The body of a hard-sided suitcase has two end boards. This piece joins them and forms the back, the broad face and the front. Sizes are in mm, x from the case's middle and z down from the rim.

- Seats on the end boards: x = 219 to 224 at both ends, 305 wide, floor at z = 98, lower corners of radius 24. The boards' edges stand 3.5 outside the seat; the piece and its cloth must lie within that.
- Top edge: leave 1.1 below the rim for a turned-over cover and a metal guard.
- Load: 100 N of contents spread over the broad face.
- It alone places the fittings, on 3 mm rivets and shanks at (x, z). Front: (±46, 12), (±46, 34), (±79, 20), (±161, 20), (±177, 12.5). Back: (±117.5, 15.5), (±139.5, 15.5), (±177, 12.5), (±190, 65.5).
- Cloth is glued over the outside.
- 20,000 a year.

Three walls and two round corners in one piece need a sheet that bends and then stays stiff. I use plywood, cut flat and bent hot over a form.

The seats set the inside radius at 24 mm. At eight times the thickness, my rule for this bend, that allows 3 mm. Strength isn't the limit: 100 N spread over a 305 mm span gives 100 x 305 / 8 / 672 mm³ = 5.7 MPa, even if only the two long edges hold the face.

The wrap runs to x = ±224, so that it fills both seats, and stops 1.1 mm below the rim.

The holes are 3.3 mm, a close fit on the 3 mm rivets, because nothing else places the fittings. They are drilled in a jig after bending, so any error in the bend's position doesn't move them. All lie in the flat walls: the lowest is at z = 65.5, and the bend starts at 74.

CAD program (OpenSCAD, mm):

```openscad
// Body wrap.

$fn = 96;

LENGTH = 460;
DEPTH = 315;
BODY_H = 103;
LID_H = 57;
CORNER_R = 29;
BINDING_T = 1.5;
COVER_T = 0.5;
PLY_T = 3;
BOARD_T = 9;
REBATE = 5;
RAIL_T = 10;
GUARD_T = 0.6;
GUARD_RIVET_X = 177;
GUARD_RIVET_Z = 12.5;
FOOT_X = 190;
FOOT_Z = 65.5;
RIVET_HOLE = 3.3;
HINGE_X = 128.5;
LEAF_RIVET_X = 11;
LEAF_RIVET_Y = 15.5;
LATCH_X = 96;
LOCK_Z = 20;
LOCK_MID = 24;
LOCK_RIVETS = 82;
BRACKET_X = 46;
BRACKET_RIVETS = 22;
WALL_Y = DEPTH / 2 - BINDING_T;
WALL_T = COVER_T + PLY_T + RAIL_T;
PLY_OUT = BINDING_T + COVER_T;
WOOD_TOP = GUARD_T + COVER_T;
BOARD_X = LENGTH / 2 - PLY_OUT - BOARD_T;
HANDLE_Z = (BODY_H - LID_H) / 2;
eps = 0.01;

// The corners on one side of the y axis, and on the other.
function mirrored(corners) = concat(corners, [for (c = corners) [-c[0], c[1]]]);

GUARD_HOLES = mirrored([[GUARD_RIVET_X, GUARD_RIVET_Z]]);
FOOT_HOLES = mirrored([[FOOT_X, FOOT_Z]]);
HINGE_HOLES = mirrored([for (s = [1, -1]) [HINGE_X + s * LEAF_RIVET_X, LEAF_RIVET_Y]]);
LOCK_HOLES = mirrored([for (s = [1, -1]) [LATCH_X + LOCK_MID + s * LOCK_RIVETS / 2, LOCK_Z]]);
HANDLE_HOLES = mirrored([for (s = [1, -1]) [BRACKET_X, HANDLE_Z + s * BRACKET_RIVETS / 2]]);
// holes: by the sign of the wall's y
BODY_HOLES = [
    [-1, concat(FOOT_HOLES, GUARD_HOLES, HINGE_HOLES)],
    [1, concat(GUARD_HOLES, LOCK_HOLES, HANDLE_HOLES)]
];

// A block's section with rounded lower corners, inset from the outside of the body.
module block(inset, over = 0) {
    r = CORNER_R - inset;
    y = DEPTH / 2 - inset;
    hull() {
        for (s = [-1, 1])
            translate([s * (y - r), CORNER_R - BODY_H])
                circle(r);
        translate([-y, CORNER_R - BODY_H])
            square([2 * y, BODY_H - CORNER_R - WOOD_TOP + over]);
    }
}

module wrap() {
    rotate([90, 0, 90])
        linear_extrude(2 * (BOARD_X + REBATE), center = true)
            difference() {
                block(PLY_OUT);
                block(PLY_OUT + PLY_T, over = eps);
            }
}

module rivets(side, holes) {
    for (p = holes)
        translate([p[0], side * WALL_Y, -p[1]])
            rotate([90, 0, 0])
                cylinder(h = WALL_T, d = RIVET_HOLE, center = true);
}

difference() {
    wrap();
    for (wall = BODY_HOLES)
        rivets(wall[0], wall[1]);
}
```
